This base (20 a year) carries a screw-driven slide that moves 34 kg of powder feeders, under falling powder, with up to 4.3 kN of thrust. Measured along the screw from the motor bracket's face, from the centre line and from the deck, it takes two size 15 rails 826 mm long at ±44, with M4 screws every 60 from −25 to −805; bearing blocks with M6 screws at ±35, at 10, 63, −837 and −851, and with toes that reach 51.5 from the centre line on the sensors' side; three sensors on M3 pairs, 9.5 and 22.5 off centre, at −741, −105 and −55; and end plates on M4 screws at ±58, 5 up, at −858 and 173. Rails and blocks seat 10 mm above the deck, whose M6 threads lie at ±20, at 164, −165, −415 and −800; the carriage's wings pass over the sides 58.5 up, and cables leave sideways, away from the sensors' side, at 130 (44 up) and 110 (15 up).

Rails and bearing blocks need one straight, common seat, so I use a channel of 6063-T6, 140 mm wide with a 10 mm floor and 4 mm walls, sawn to 1031 mm. Underside and floor are milled.

A shoulder 3 mm high is milled beside one rail, 51.5 mm from the centre line. The master rail and the toes of both bearing blocks lie against it, which sets the screw in line with the rail, so it runs the whole length; the other rail is set by the carriage.

The walls stop at 56 mm, 2.5 mm under the carriage's wings. The carriage can therefore reach out sideways over them, and the cover above can overhang, leaving no slot that faces up to the powder.

Thrust is no problem: 4.3 kN over about 1780 mm² is 2.4 MPa, and bending from its lever above the floor adds about 21 at most. Threads for rails, blocks and sensors go right through the floor. The eight M6 deck screws are sunk 6.5 mm, which leaves 3.5 mm under their heads. The 16 mm hole for the motor's cable ends 4 mm below the wall's edge.

The part in CadQuery (millimetres):

```python
"""Slide base."""

import cadquery as cq

MODULE_W, MODULE_FLOOR, MODULE_WALL, END_CAP_T = 140, 10, 4, 2
RAIL_Y = 44
RAIL_PITCH = 60
RAIL_SIZE = 15
DATUM_Y = RAIL_Y + RAIL_SIZE / 2
DATUM_W = 4
DATUM_H = 3
SCREW_Z = 44
LONG_CARRIAGE = 124
IDLE_L = 28
BUFFER = 8
BRACKET_BOLT_X = (10, 63)
IDLE_BOLT_X = (-21, -7)
BRACKET_BOLT_Y = 35
SERVO_PLUG = 130
MOUNT_Y, END_SCREW_Y, SENSOR_OUTLET = 20, 58, 110
SENSOR_FACE = -17
SENSOR_HOLES = (-6.5, 6.5)
SENSOR_Y = 16
DOG_L, SENSOR_EARLY, HOME_STEP = 10, 3, 50  # a sensor switches so far before the dog reaches the middle of its face
LIMIT_LEAD = 10
BRIDGE_L = 1500
X_TRAVEL = 1010
SLIDE_TRAVEL = 690
SLIDE_MOUNTS = (-579, -250, 0, 385)
SLIDE_WALL_H = 56
PITCH = {3: 0.5, 4: 0.7, 5: 0.8, 6: 1, 8: 1.25, 16: 2}
CLEARANCE = {3: 3.4, 4: 4.5, 5: 5.5, 6: 6.6, 8: 9}
COUNTERBORE = {3: 6.5, 4: 7.5, 5: 9.5, 6: 11, 8: 14.5}


def both(size):
    return (-size, size)


def grid(xs, ys):
    """All points that the given coordinates make."""
    return [(x, y) for x in xs for y in ys]


def row(count, pitch, middle=0):
    return [middle + (k - (count - 1) / 2) * pitch for k in range(count)]


def tapped(body, plane, origin, points, size, depth):
    """Blind threads, drilled two and a half pitches deeper."""
    return (
        body.copyWorkplane(cq.Workplane(plane, origin=origin))
        .pushPoints(points)
        .cboreHole(size - PITCH[size], size, depth, depth + 2.5 * PITCH[size])
    )


CARRIAGE_END = LONG_CARRIAGE / 2 + BUFFER
X_BRACKET = -X_TRAVEL / 2 - CARRIAGE_END
SLIDE_BRACKET = -SLIDE_TRAVEL / 2 - CARRIAGE_END
X_OVERHANG = BRIDGE_L / 2 - END_CAP_T + X_BRACKET

run = SLIDE_TRAVEL + LONG_CARRIAGE + 2 * BUFFER
start, end = -run - IDLE_L, X_OVERHANG
mounts = [SLIDE_BRACKET - x for x in SLIDE_MOUNTS]
rail = run - 4
rail_holes = row(int((rail - 14) // RAIL_PITCH) + 1, RAIL_PITCH, -run / 2)
limit = CARRIAGE_END + LIMIT_LEAD - SENSOR_EARLY - DOG_L / 2
sensors = [x - SENSOR_FACE for x in (limit - run, -limit - HOME_STEP, -limit)]
sensor_screws = grid(sensors, [SENSOR_Y + y for y in SENSOR_HOLES])
bolts = grid([-run + x for x in IDLE_BOLT_X] + list(BRACKET_BOLT_X), both(BRACKET_BOLT_Y))

INNER_Y = MODULE_W / 2 - MODULE_WALL
DATUM = [
    (DATUM_Y + DATUM_W, MODULE_FLOOR),
    (DATUM_Y + DATUM_W, MODULE_FLOOR + DATUM_H),
    (DATUM_Y, MODULE_FLOOR + DATUM_H),
    (DATUM_Y, MODULE_FLOOR),
]
CHANNEL = [
    (-MODULE_W / 2, 0),
    (MODULE_W / 2, 0),
    (MODULE_W / 2, SLIDE_WALL_H),
    (INNER_Y, SLIDE_WALL_H),
    (INNER_Y, MODULE_FLOOR),
    *DATUM,
    (-INNER_Y, MODULE_FLOOR),
    (-INNER_Y, SLIDE_WALL_H),
    (-MODULE_W / 2, SLIDE_WALL_H),
]

# The underside, the floor and the datum shoulder are milled.
base = cq.Workplane("YZ", origin=(start, 0, 0)).polyline(CHANNEL).close().extrude(end - start)

# Floor holes
base = (
    base.copyWorkplane(cq.Workplane("XY", origin=(0, 0, MODULE_FLOOR)))
    .pushPoints(grid(rail_holes, both(RAIL_Y)))
    .hole(4, MODULE_FLOOR)
    .pushPoints(bolts)
    .hole(6, MODULE_FLOOR)
    .pushPoints(sensor_screws)
    .hole(3, MODULE_FLOOR)
    .pushPoints(grid(mounts, both(MOUNT_Y)))
    .cboreHole(CLEARANCE[6], COUNTERBORE[6], 6.5, MODULE_FLOOR)
)

# End cap screws
base = tapped(base, "ZY", (start, 0, MODULE_FLOOR / 2), grid([0], both(END_SCREW_Y)), 4, 8)
base = tapped(base, "YZ", (end, 0, MODULE_FLOOR / 2), grid(both(END_SCREW_Y), [0]), 4, 8)

# Cable outlets in the front wall
base = (
    base.copyWorkplane(cq.Workplane("XZ", origin=(0, -MODULE_W / 2, 0)))
    .pushPoints([(SERVO_PLUG, SCREW_Z)])
    .hole(16, MODULE_WALL)
    .pushPoints([(SENSOR_OUTLET, MODULE_FLOOR + 5)])
    .hole(7, MODULE_WALL)
)

result = base
```
